- Flexible air passage between a vacuum's floating brush housing and the fixed wall of its dust bin.
- Datum: the wall's bin-side face, z 0, positive toward the brush housing. All openings are slots with round ends on one axis.
- Wall: 2.5 mm thick, with a hole of 45 × 17 mm.
- A foam seal lies on the bin side round the hole; its opening is 48.2 × 20.2 mm.
- Brush housing's throat: 45.2 × 17.2 mm outside, with a bead 0.6 mm high at z 16.4. The housing behind it starts at z 19.2.
- The throat moves 8 mm up, pushed by the floor, and 2.7 mm down, under the housing's weight of about 2 N.
- Carries dust, hair and crumbs at up to 2 kPa of suction.
- Fitted by hand, without fasteners or glue; 200,000 a year.

Eight millimetres of sideways movement over a gap of about 14 mm rules out a plain sleeve, which would pull the housing back. I use three folds, 3.5 mm deep. Their walls measure 1.2 mm square to the axis, but the flanks are steep, so the silicone there is only about 0.66 mm thick. Silicone stays soft and strips off the core despite the undercuts. Two slides form the outside. The force at full lift adds to the housing's weight and is still to be tested.

The neck buttons into the wall. A flange 0.9 mm thick lies on the bin side, inside the foam's opening, and the body swells again behind the wall. The neck is 0.1 mm oversize all round, so it seals.

At the other end a collar 1.9 mm long is stretched over the bead. It is 0.2 mm a side smaller than the throat and grips behind the bead.

The passage through the neck is 42.8 × 14.8 mm.

CAD program (CadQuery, mm):

```python
"""Bellows. Its neck is buttoned into the bay's wall, and its collar is stretched over the bead on the deck's throat."""

from math import radians, tan
import cadquery as cq

DRAFT, SLIM = 1, 0.6  # mould draft: usual, and on tall walls
WALL = 2
FLOOR_Z = 15.5
ROLLER_Y = 5
CHAMBER_R = 20.5
THROAT_X, THROAT_H, THROAT_Z, THROAT_Y, THROAT_WALL, THROAT_BEAD = 21, 7, 31, -21.5, 1.6, 0.6  # half width, half height, middle, mouth
SEAT_Y = -37.5
BAY_WALL = 2.8
FOLDS, FOLD_DEPTH, FOLD_WALL, BELLOWS_NECK = 3, 3.5, 1.2, 1.5


def lean(height, draft=SLIM):
    """How far a drafted face moves in over that height."""
    return abs(height) * tan(radians(draft))


BELLOWS_Y = SEAT_Y + lean(THROAT_Z - FLOOR_Z)


def bellows_length():
    return ROLLER_Y - CHAMBER_R - WALL - 0.9 - BELLOWS_Y


wall, first, last = BAY_WALL - 2 * (BELLOWS_Y - SEAT_Y), 3.2, THROAT_Y + 2 * THROAT_BEAD - BELLOWS_Y
root, half = THROAT_WALL - 0.2, (last - first) / FOLDS / 2


def folds(r):
    """The zigzag from first to last, with its valleys at r."""
    points = [(r, first)]
    for k in range(FOLDS):
        crest = first + (2 * k + 1) * half
        points += [(r + FOLD_DEPTH, crest), (r, crest + half)]
    return points


bore = THROAT_H + 0.4
neck = THROAT_H + BELLOWS_NECK + 0.1
lip = THROAT_H + BELLOWS_NECK + 1.5
inner = THROAT_H + root
outer = inner + FOLD_WALL

# the wall's section: distance from the slot's centre line, height
section = [
    (bore, -0.9),
    (lip - lean(0.9, DRAFT), -0.9),
    (lip, 0),
    (neck, 0),
    (neck, wall),
    (outer, wall),
    *folds(outer),
    (outer, bellows_length()),
    (inner, bellows_length()),
    *reversed(folds(inner)),
    (bore, first),
]

# one round end and one straight side, then the same again half a turn on
straight = THROAT_X - THROAT_H
profile = cq.Workplane("YZ", origin=(-straight, 0, 0)).polyline(section).close()
end = profile.revolve(180, (0, 0, 0), (0, 1, 0))
side = cq.Workplane("YZ", origin=(-straight, 0, 0)).polyline(section).close().extrude(2 * straight)
half_ring = end.union(side)

result = half_ring.union(half_ring.rotate((0, 0, 0), (0, 0, 1), 180))
```
